On a small petrol aircraft engine this part sits between the crankshaft's shoulder and the spinner's backplate, passes 3.2 N·m to the propeller at up to 8,500 rpm, and drives a generator by belt. From the shoulder, which is 15 mm across, the shaft is 10 mm with a flat 1 mm deep from 15 to 25 mm, the backplate's face is at 29 mm, and the belt's middle is at 7 mm; the propeller nut clamps the stack, and fixed screw heads lie 2 mm behind the shoulder. The belt is 3 mm wide and 2 mm deep with 60-degree flanks, the generator's pulley is 21 mm outside and should turn at about 17,500 rpm when the engine does 8,000, a guard leaves a 29 mm radius round the shaft, and 24 are needed a year.

Spacer and pulley share one axis, so I turn them as one piece from 6061 and ream the bore to 10.02 mm. That keeps the groove true to the shaft.

The speed ratio sets the rim: 21 × 17,500 / 8,000 gives 46 mm, inside the guard. The rim is 12 mm long, and the rest is a 32 mm hub up to the backplate. The groove is 2.25 mm deep, so the 2 mm belt wedges on its flanks and never touches the floor.

The torque passes by friction. The shoulder is the weaker face, with a mean radius of 6.25 mm. At a friction of 0.15 it needs 3.2 / (0.15 × 0.00625) = 3.4 kN from the propeller nut. An M5 set screw at 20 mm bears on the middle of the shaft's flat and holds the driver while the propeller is off.

CAD program (CadQuery, mm):

```python
"""Propeller driver."""

import math
import cadquery as cq

SHAFT_D = 10
DRIVER_X = 498
BACKPLATE_X = 527
BELT_X = 505
DRIVE_PULLEY_D = 46
BELT_W = 3
BELT_ANGLE = 60
GROOVE_FLOOR = 0.4
DRIVER_SCREW_Z = 20


def tan(angle):
    return math.tan(math.radians(angle))


def belt_groove(d, z):
    """The belt wedges between the flanks and stays off the floor. Corners of a turned profile."""
    floor = d / 2 - (BELT_W - GROOVE_FLOOR) / 2 / tan(BELT_ANGLE / 2)
    return [(d / 2, z - BELT_W / 2), (floor, z - GROOVE_FLOOR / 2), (floor, z + GROOVE_FLOOR / 2), (d / 2, z + BELT_W / 2)]


PROP_DRIVER = [(SHAFT_D / 2 + 0.01, 0), (DRIVE_PULLEY_D / 2 - 0.5, 0), (DRIVE_PULLEY_D / 2, 0.5), *belt_groove(DRIVE_PULLEY_D, BELT_X - DRIVER_X), (DRIVE_PULLEY_D / 2, 12),
               (16, 12), (16, BACKPLATE_X - DRIVER_X - 0.5), (15.5, BACKPLATE_X - DRIVER_X), (SHAFT_D / 2 + 0.01, BACKPLATE_X - DRIVER_X)]


def make_prop_driver():
    driver = cq.Workplane("XZ").polyline(PROP_DRIVER).close().revolve(360, (0, 0), (0, 1))
    screw = cq.Workplane("YZ").center(0, DRIVER_SCREW_Z).circle(5 / 2).extrude(20)
    return driver.cut(screw)


result = make_prop_driver()
```
